Forty of these a year join two drives at right angles in a climbing robot's wrist. The roll axis is x and the pitch axis z; they cross at the datum.

- Pitch drive: its output hub, 74 mm across, bears at z -37 from above. Spigot 42 x 3, eight M5 threads on a 56 mm circle from 22.5°, a 4 mm dowel at x 28. Eight screw heads stand on the spigot, within its 42 mm and down to z -45, and a cable comes out of its middle.
- Roll drive: its 98 mm flange bears at x -98 from outside. An 84 mm barrel runs on to x -81, then a circuit board of 83 mm with plugs to x -57. Twelve M3 screws on a 92 mm circle, the first 15° from -z; a 3 mm dowel at z 46.
- The link's drum, radius 52, turns about the pitch axis above z -18.
- A 15 x 6 mm plug reaches the board from below at x -68.
- Covers: 121 mm inside, round the roll axis; M3 at x -93, y ±26, z ±49, and at x -35, y ±26, z -49.
- Loads: 150 N m about either axis, 100 N m bending the wrist along z.

The link's drum takes the space above the pitch hub, so only one arm can reach it, from below. I make arm and ring as one angle, milled from 7075-T6; a bolted corner would sit where the bending is high.

The ring is 10 mm thick, with its corners rounded to 120 mm to pass inside the covers. The arm is 68 x 12 mm, thinned to 8 round the hub. The ring's 84 mm bore runs on to x -52 and scoops up to 5 mm out of the arm, which clears the circuit board. The arm stands over two of the twelve roll screws, so ten are used.

A window of 26 x 18 mm lets the plug through. Beside it remain two strips 25 mm wide and about 11 thick: 100,000 / (2 x 25 x 11² / 6) gives about 100 MPa. At the first hub screws the thin plate sees 100,000 / (57 x 8² / 6) = 164. The inside of the angle is roughed out first, with 1 mm left on, and the piece is unclamped so that it can spring. Then ring and arm are finished, with the hub's face, which lies inside the angle.

CAD program (build123d, mm):

```python
"""Wrist bracket. An angle: its ring holds the roll joint's housing, its arm is screwed to the pitch joint's hub."""

import math
from build123d import *

ROLL_FACE = 146  # pitch axis to the output face of the roll joint
WRIST_FACE = -37
PITCH = {2.5: 0.45, 3: 0.5, 4: 0.7, 5: 0.8}
CLEARANCE = {2.5: 2.9, 3: 3.4, 4: 4.5, 5: 5.5}
PLAY = 0.04
LEAD = 0.5
CORNER_R = 5.5  # inside corners of milled pieces


def circle_of(count, across, start=0):
    """A bolt circle."""
    return [polar(across / 2, start + 360 * k / count) for k in range(count)]


def polar(radius, angle, centre=(0, 0)):
    return centre[0] + radius * math.cos(math.radians(angle)), centre[1] + radius * math.sin(math.radians(angle))


def both_sides(*points):
    return [(x, side * y) for x, y in points for side in (1, -1)]


JOINT_D, BARREL_D = 98, 84
BARREL_Z = 48
RING_T, PLATE_T = 10, 8  # what is screwed to the housing, and to the output
MOUNT_CIRCLE = 92
MOUNT_HOLES = circle_of(12, MOUNT_CIRCLE, 15)
CASE_DOWEL = polar(MOUNT_CIRCLE / 2, 180)
CASE_DOWEL_D = 3
SPIGOT_D = 42
OUTPUT_HOLES, DOWEL_D, DOWEL_AT = circle_of(8, 56, 22.5), 4, (28, 0)
COVER_THREAD = 7
WRIST_SCREW_X, WRIST_SCREW_Y = (-93, -35), 26
ARM_W, ARM_T, ARM_STEP, ARM_RELIEF_END, ARM_WINDOW, RING_CORNER_D = 68, 12, -26, -52, (-82, -56, 18), 120  # bracket
ROLL_RING_X, ARM_OUTER = BARREL_Z - ROLL_FACE, WRIST_FACE - ARM_T
WRIST_SCREWS = {-1: [(x, WRIST_SCREW_Y) for x in WRIST_SCREW_X], 1: [(WRIST_SCREW_X[0], WRIST_SCREW_Y)]}  # cover screws at z -49 and at z 49, those at +y; both_sides adds the others
ROLL_MOUNT_HOLES = [p for p in MOUNT_HOLES if p[0] < 40]  # the arm stands over the other two
DOWN = (Align.CENTER, Align.CENTER, Align.MAX)


def level(z, up=1):
    """A face square to z that looks up or down; x stays x."""
    return Plane((0, 0, z), (1, 0, 0), (0, 0, up))


def on_face(points, z, up=1):
    """Places at the given x and y on such a face, each looking out of it."""
    return [Pos(x, y, 0) * level(z, up).location for x, y in points]


def facing(origin, way):
    return Plane(origin, z_dir=way).location


def block(x, y, z, mode=Mode.ADD):
    """A box between two values of each coordinate."""
    with Locations((sum(x) / 2, sum(y) / 2, sum(z) / 2)):
        Box(abs(x[1] - x[0]), abs(y[1] - y[0]), abs(z[1] - z[0]), mode=mode)


def slab(sketch, start, end, mode=Mode.ADD):
    extrude(Pos(0, 0, start) * sketch, end - start, dir=(0, 0, 1), mode=mode)


def drill(places, across, depth):
    with Locations(*places):
        Cylinder(across / 2, depth, align=DOWN, mode=Mode.SUBTRACT)


def tap(places, size, depth):
    """A blind thread, drilled three pitches deeper."""
    drill(places, size, depth)
    drill(places, size - PITCH[size], depth + 3 * PITCH[size])


def seat(places, across, depth):
    """A bore with a lead-in."""
    drill(places, across, depth)
    with Locations(*places):
        Cone(across / 2, across / 2 + LEAD, LEAD, align=DOWN, mode=Mode.SUBTRACT)


def corners_near(sketch, points, reach=1.5):
    return [v for v in sketch.vertices() if any(math.dist((v.X, v.Y), p) < reach for p in points)]


def output_holes(at):
    """Pilot, dowel and screws for a joint's hub, from the face that it bears on."""
    seat([at], SPIGOT_D, PLATE_T)
    drill([at * Pos(x, y) for x, y in OUTPUT_HOLES], CLEARANCE[5], PLATE_T)
    drill([at * Pos(*DOWEL_AT)], DOWEL_D + PLAY / 2, PLATE_T)


ROLL = Plane((-ROLL_FACE, 0, 0), (0, 0, -1), (1, 0, 0)).location  # the roll joint in the wrist

back = ROLL_RING_X + RING_T
with BuildPart() as bracket:
    with BuildSketch() as plan:
        with Locations((back / 2, 0)):
            Rectangle(-back, ARM_W)
        with Locations((back - RING_T / 2, 0)):
            Rectangle(RING_T, JOINT_D)
        Circle(ARM_W / 2)
        fillet(corners_near(plan, both_sides((back, ARM_W / 2))), CORNER_R)
        with Locations((sum(ARM_WINDOW[:2]) / 2, 0)):
            RectangleRounded(ARM_WINDOW[1] - ARM_WINDOW[0], ARM_WINDOW[2], CORNER_R, mode=Mode.SUBTRACT)
    slab(plan.sketch, ARM_OUTER, WRIST_FACE)
    block((ROLL_RING_X, back), (-JOINT_D / 2, JOINT_D / 2), (WRIST_FACE, JOINT_D / 2))
    Cylinder(RING_CORNER_D / 2, 2 * ROLL_FACE, rotation=(0, 90, 0), mode=Mode.INTERSECT)
    block((ARM_STEP, ARM_W), (-ARM_W, ARM_W), (ARM_OUTER, WRIST_FACE - PLATE_T), Mode.SUBTRACT)
    drill(on_face([(0, 0)], ARM_OUTER, -1), ARM_W - 2, ARM_T - PLATE_T)
    seat([facing((ROLL_RING_X, 0, 0), (-1, 0, 0))], BARREL_D, ARM_RELIEF_END - ROLL_RING_X)
    drill([ROLL * Pos(x, y, BARREL_Z + RING_T) for x, y in ROLL_MOUNT_HOLES], CLEARANCE[3], RING_T)
    drill([ROLL * Pos(*CASE_DOWEL, BARREL_Z + RING_T)], CASE_DOWEL_D + PLAY / 2, RING_T)
    output_holes(Pos(0, 0, WRIST_FACE))
    for side, points in WRIST_SCREWS.items():
        tap(on_face(both_sides(*points), side * JOINT_D / 2, side), 3, COVER_THREAD)

result = bracket.part
```
